- Lid of a delivery robot; covers the head electronics and carries screen and emergency stop.
- Datum: floor under the drive axle's middle; x right, y aft, z up, mm.
- Skins below: 3 thick, top at z 959; outline 430 × 510, front radius 330, corners 140 front and 70 rear.
- Roof plate: top at z 924, with 6.4 holes for M5 screws from below at (±192, −85) and (±195, 172).
- Screen frame: 250 × 193 underside, centred at (0, −77.4, 1021.9), falling 15.7° to the front. The display's back, 229 × 152, dips below it at the front, and a plug hangs down.
- Stop button: 16 mm thread and panel nut, at (0, 170).
- A camera bracket reaches z 966 near y −231. The camera's window is boxed in behind the front skin, 56 wide, back to y −245.5 and up to z 958.
- Finger taps, blows on the button, wet wiping.
- 1,000 a year.

The screen stands about 50 mm above the lid, so lid and screen support are moulded as one ABS piece with 3 mm walls: a bevelled top, out of which a wedge rises to the frame's seat. That avoids a joint where water could enter. An opening in the seat takes the display's back and its plug.

The cap parts from the skins at a 0.4 mm seam. A 5 mm lip inside them keeps the edges in line; it is left out at the front for the camera.

Four long bosses reach the roof plate and hold M5 inserts, so no screw shows. The 6.4 mm holes give each screw 0.7 mm of shift for scatter in the moulding's shrinkage. A plain insert would pull out: it fills a 6 mm bore, narrower than those holes, so a tightened screw would draw it down into the hole and only the knurl's grip in the ABS would resist. The inserts therefore have a flange 8 mm wide and 1 mm thick, let in flush with the boss's 11 mm foot by an 8.2 mm recess. The flange reaches 4 mm from the screw's middle and covers the hole even at full shift (3.2 + 0.7 = 3.9 mm), so the screw clamps it against the plate.

A low land on the seat locates the screen frame. The mould is fed there too, and the sprue's stub is drilled out where the frame hides the hole.

The part in build123d (millimetres):

```python
"""Top cap."""

from math import asin, cos, degrees, radians, sin, tan
from build123d import *

SIDES = (1, -1)
UP = (0, 0, 1)
DOWN = (0, 0, -1)
LENGTH, WIDTH = 510, 430
BOW_R, NOSE_R, TAIL_R = 330, 140, 70
SIDE_X, END_Y = WIDTH / 2, LENGTH / 2
BOW_Y, NOSE_X = BOW_R - END_Y, SIDE_X - NOSE_R
BOW_ANGLE = degrees(asin(NOSE_X / (BOW_R - NOSE_R)))
NOSE_Y = BOW_Y - (BOW_R - NOSE_R) * cos(radians(BOW_ANGLE))
TAIL_X, TAIL_Y = SIDE_X - TAIL_R, END_Y - TAIL_R
FAR = 300  # reaches past the cap
WALL = 3
SEAM = 0.4
DRAFT = 0.6  # degrees by which the bosses and their cores lean
CORNER_R, ROOT_R = 1.5, 0.8  # inside corners between walls, and at the root of the lip
FLOOR_Z = 284
TIER = 320
ROOF_Z = FLOOR_Z + 2 * TIER
CAP_SCREWS = [(s * x, y) for x, y in ((192, -85), (195, 172)) for s in SIDES]
INSERT_SEAT = (8.2, 1)  # width and depth: it sinks an insert's 8 mm flange, which can't follow the screw into the roof plate's hole
SKIN_TOP = 959
CREASE_Z, CAP_TOP, CAP_BEVEL, CAP_LIP = 961, 970, 13, 5
SCREEN_Y, SCREEN_Z, SCREEN_SLOPE, GLASS, BEZEL_RIM, BEZEL_R = -80, 1030, 18, (242, 185), 4, 10
BEZEL_H = 8.5
BEZEL_TAPER = 2.3
BEZEL, DISPLAY = (GLASS[0] + 2 * BEZEL_RIM, GLASS[1] + 2 * BEZEL_RIM), (229, 152)
WEDGE = [(-66, 968.5, 0, 380, 334, 135, 80), (-71, 982, 1.5, 306, 272, 58, 46), (-71, 1004, 7.5, 268, 230, 22, 20)]  # y, z, slope, width, length, front and rear corners
COVE_FROM, COVE_H, COVE_SLOPES = -30, 2, (58, 42)  # the round inside the wedge: its start along the seat, its depth, its run-out at the flanks and the rear
STOP_Y = 170
STOP_D = 16


def plan(inset=0):
    """The footprint, moved inward by inset."""
    with BuildSketch() as sketch:
        with BuildLine():
            CenterArc((0, BOW_Y), BOW_R - inset, 270 - BOW_ANGLE, 2 * BOW_ANGLE)
            CenterArc((NOSE_X, NOSE_Y), NOSE_R - inset, 270 + BOW_ANGLE, 90 - BOW_ANGLE)
            CenterArc((-NOSE_X, NOSE_Y), NOSE_R - inset, 180, 90 - BOW_ANGLE)
            CenterArc((TAIL_X, TAIL_Y), TAIL_R - inset, 0, 90)
            CenterArc((-TAIL_X, TAIL_Y), TAIL_R - inset, 90, 90)
            Line((-TAIL_X, END_Y - inset), (TAIL_X, END_Y - inset))
            for s in SIDES:
                Line((s * (SIDE_X - inset), NOSE_Y), (s * (SIDE_X - inset), TAIL_Y))
        make_face()
    return sketch.sketch


def skin(inset, z0, z1, draft=0):
    """The body between two heights; with draft it narrows upward."""
    with BuildPart() as part:
        extrude(Plane.XY.offset(z0) * plan(inset), z1 - z0, dir=UP, taper=draft)
    return part.part


def across(points, corner=None, x0=-FAR, x1=FAR):
    """A side-view outline drawn right across the robot; corner: (point, radius) to round."""
    with BuildPart() as part:
        with BuildSketch(Plane.YZ.offset(x0)) as outline:
            Polygon(*points, align=None)
            if corner:
                fillet(outline.vertices().sort_by_distance((*corner[0], 0))[0], corner[1])
        extrude(amount=x1 - x0, dir=(1, 0, 0))
    return part.part


def peg(at, way, d, length, draft=0):
    """A round body that starts at diameter d and widens by draft."""
    place = Plane(at, z_dir=way)
    if not draft:
        return Solid.make_cylinder(d / 2, length, place)
    return Solid.make_cone(d / 2, d / 2 + length * tan(radians(draft)), length, place)


def sloped(y, z, slope):
    return Plane((0, y, z), x_dir=(1, 0, 0), z_dir=(0, -sin(radians(slope)), cos(radians(slope))))


SCREEN = sloped(SCREEN_Y, SCREEN_Z, SCREEN_SLOPE)
BEZEL_SEAT = sloped(*tuple(SCREEN.offset(-BEZEL_H).origin)[1:], SCREEN_SLOPE - BEZEL_TAPER)
CAP_GATE, CAP_GATE_D = BEZEL_SEAT.from_local_coords((0, BEZEL[1] / 2 - 10, 0.5)), 7  # the sprue is drilled out under the bezel


def cap_cove():
    """Rounds the corner under the bezel's seat, where the wedge's walls are steep."""
    with BuildPart() as room:
        for plane, size, slope, mode in zip((Plane.XZ, Plane.YZ), BEZEL, COVE_SLOPES, (Mode.ADD, Mode.INTERSECT)):
            with BuildSketch(plane.offset(-FAR)) as profile:
                Trapezoid(size - 1.5 * WALL + 2 * COVE_H / tan(radians(slope)), COVE_H, slope, align=(Align.CENTER, Align.MAX))
                fillet(profile.vertices().group_by(Axis.Y)[-1], CORNER_R)
            extrude(amount=2 * FAR, mode=mode)
    with BuildPart() as part:
        with Locations((0, COVE_FROM, -COVE_H)):
            Box(FAR, FAR, 2 * COVE_H, align=(Align.CENTER, Align.MIN, Align.MIN))
        add(room.part, mode=Mode.SUBTRACT)
    return BEZEL_SEAT.offset(-WALL) * part.part


def cap_body(wall):
    """The cap's outside, or with a wall the room in it: a bevelled lid out of which the screen wedge flows."""
    seam = SKIN_TOP + SEAM
    rows = [(0, seam), (0, CREASE_Z), (CAP_BEVEL, CAP_TOP)]
    if wall:
        rows = [(WALL + 2.4, seam - CAP_LIP), (WALL + 2.6, CREASE_Z + 0.8), (CAP_BEVEL + 0.5, CAP_TOP - wall)]
    with BuildPart() as part:
        loft([Plane.XY.offset(z) * plan(inset) for inset, z in rows], ruled=True)
        if wall:
            fillet(part.edges().filter_by_position(Axis.Z, CREASE_Z, CREASE_Z + 1), CORNER_R)
        sections = [(sloped(y, z, slope), *size) for y, z, slope, *size in WEDGE] + [(BEZEL_SEAT, *BEZEL, BEZEL_R, BEZEL_R)]
        for (place, width, length, *corners), (sink, shrink) in zip(sections, ((1, 0.4), (0.72, 0.8), (0.65, 0.85), (1, 0.7))):
            with BuildSketch(place.offset(-wall * sink)) as section:
                Rectangle(width - 2 * wall * shrink, length - 2 * wall * shrink)
                for end, corner in zip((0, -1), corners):
                    fillet(section.vertices().group_by(Axis.Y)[end], corner - wall * shrink)
        loft()
        if wall:
            add(cap_cove(), mode=Mode.SUBTRACT)
    return part.part


def cap_bosses():
    """Long bosses down to the roof deck, cored out behind their inserts."""
    height = CAP_TOP - ROOF_Z - WALL
    with BuildPart() as part:
        for x, y in CAP_SCREWS:
            add(peg((x, y, ROOF_Z), UP, 11, height + 1, DRAFT))
            add([peg((x, y, ROOF_Z), UP, *INSERT_SEAT), peg((x, y, ROOF_Z), UP, 6, 8), peg((x, y, ROOF_Z), UP, 5.8, height, -DRAFT)], mode=Mode.SUBTRACT)
    return part.part


def cap_lip():
    """The lip inside the skins, left open at the front for the upper camera."""
    seam = SKIN_TOP + SEAM
    with BuildPart() as part:
        add([skin(WALL + 0.5, seam - CAP_LIP, seam, -2), skin(0, seam, CREASE_Z)])
        fillet(part.faces().filter_by(Axis.Z).sort_by(Axis.Z)[1].inner_wires()[0].edges(), ROOT_R)
        split(bisect_by=Plane.XY.offset(seam), keep=Keep.BOTTOM)
        add(across([(-FAR, SKIN_TOP - 10), (-230, SKIN_TOP - 10), (-236, seam), (-FAR, seam)]), mode=Mode.SUBTRACT)
    return part.part


def cap_land():
    """The raised land on the wedge that locates the bezel's skirt."""
    with BuildPart() as part:
        with BuildSketch(BEZEL_SEAT.offset(-0.5)):
            with Locations((0, BEZEL[1] / 4 - 4)):
                RectangleRounded(BEZEL[0] - 6, BEZEL[1] / 2, BEZEL_R - 3)
        extrude(amount=2, dir=UP)
    return part.part


def cap_holes():
    with BuildPart() as part:
        with BuildSketch(Plane((0, SCREEN_Y + 2, CAP_TOP + 20))):
            RectangleRounded(DISPLAY[0] + 2, DISPLAY[1], 3)
        extrude(amount=80, taper=-1)
        add(peg((0, STOP_Y, CAP_TOP - WALL), UP, STOP_D + 0.3, WALL))
    return part.part


with BuildPart() as part:
    add([cap_body(0), cap_lip(), cap_land()])
    add(cap_body(WALL), mode=Mode.SUBTRACT)
    add(cap_bosses())
    add([cap_holes(), peg(CAP_GATE + (0, 0, 4), DOWN, CAP_GATE_D, 12)], mode=Mode.SUBTRACT)

result = part.part
```
